This part holds a 6 mm round cotton wick upright in an oil lamp and lifts out for filling. Take the ledge it sits on as z = 0, and x towards a 3 mm guide tube standing 8 mm from the axis and 4.5 mm high.

The ledge surrounds a 10 mm filler hole, 7.5 mm deep, which you must cover except for a small vent to the pot. The threaded bore round you has a 23.9 mm core. A keep ring with a 21.5 mm bore presses you down and stands 10 mm above your flange.

A pointed 1.5 mm wire claw swings in from the side to pierce the wick. Its point stops at x = -0.8, y = 0.5, and the wire runs outward at 70° from x towards y. Its underside moves from z = 12.4 to 18.4, and you provide both end stops. The wick end may reach 300 °C. Yearly need: 3,000.

Everything here hangs on angle: the window must face the claw each time the holder goes back. A 3.2 mm notch in the flange slips over the 3 mm guide tube and sets it. The notch runs in to 4.2 mm from the axis, 0.8 mm over the filler hole, so the same cut vents the pot and lets drips run back.

The holder is turned from C360 brass bar in one chucking, then milled. No solder is used so near the flame. The 23.6 mm flange is centred by the thread's core and is 2.2 mm thick.

The tube is 7.6 mm outside and 6 mm inside, so it squeezes the wick lightly. It reaches 8 mm down, just through the neck, and 22.5 mm up.

The window is 2 mm wide and 7.5 mm high, which is the 6 mm stroke plus the wire. It starts at 12.4 mm, just above the keep ring, and leaves 2.6 mm of whole tube over it.

The model, in OpenSCAD:

```openscad
/* Wick holder. The flange covers the filler hole but for the end of its notch, which vents the pot inside the glass and lets drips run back. */

$fn = 96;

DECK_Z = 44;
FILLER_D = 10;
LEDGE = 5.5;
HOLDER_D = 7.6;
HOLDER_H = 22.5;
WICK_D = 6;
FLANGE_D = 23.6;  // the neck's thread crests centre the flange
FLANGE_T = 2.2;
HOLDER_TAIL = 8;
NOTCH_W = 3.2;
VENT_W = 0.8;  // the notch runs on so far over the filler hole
WINDOW_Z = 12.4;
WINDOW_W = 2;
STROKE = 6;
PRICKER_D = 1.5;
PRICKER_X = 8;
PRICKER_BEND = 3;
HANDLE_Z = 2.5;
ARM_L = 5.7;
ARM_AT = 100;
CLAW_ARC = 150;
CLAW_L = 6;
HOLDER_Z = DECK_Z + LEDGE;
NOTCH_X = FILLER_D / 2 - VENT_W;
TIP_Z = HOLDER_Z + WINDOW_Z + PRICKER_D / 2;
STEM_L = TIP_Z - HANDLE_Z;
eps = 0.01;

// at the point; z runs back along the wire
module at_claw() {
    translate([ARM_L, PRICKER_BEND, STEM_L])
        rotate(CLAW_ARC)
            translate([CLAW_L, -PRICKER_BEND, 0])
                rotate([0, -90, 0])
                    children();
}

module at_pricker() {
    translate([PRICKER_X, 0, HANDLE_Z])
        rotate(ARM_AT)
            children();
}

module at_bite() {
    translate([0, 0, -HOLDER_Z])
        at_pricker()
            at_claw()
                children();
}

// length is overall, along x
module slot(length, width) {
    hull()
        for (side = [-1, 1])
            translate([side * (length - width) / 2, 0])
                circle(d = width);
}

// narrow window for the pricker's claw
module window() {
    translate([0, 0, STROKE / 2])
        at_bite()
            linear_extrude(HOLDER_D)
                slot(STROKE + PRICKER_D, WINDOW_W);
}

// keys on the guide tube
module notch() {
    translate([NOTCH_X + FLANGE_D / 2, 0, -eps])
        linear_extrude(FLANGE_T + 2 * eps)
            slot(FLANGE_D, NOTCH_W);
}

module holder() {
    difference() {
        union() {
            cylinder(d = FLANGE_D, h = FLANGE_T);
            translate([0, 0, -HOLDER_TAIL])
                cylinder(d = HOLDER_D, h = HOLDER_TAIL + HOLDER_H);
        }
        translate([0, 0, -HOLDER_TAIL - eps])
            cylinder(d = WICK_D, h = HOLDER_TAIL + HOLDER_H + 2 * eps);
        window();
        notch();
    }
}

holder();
```
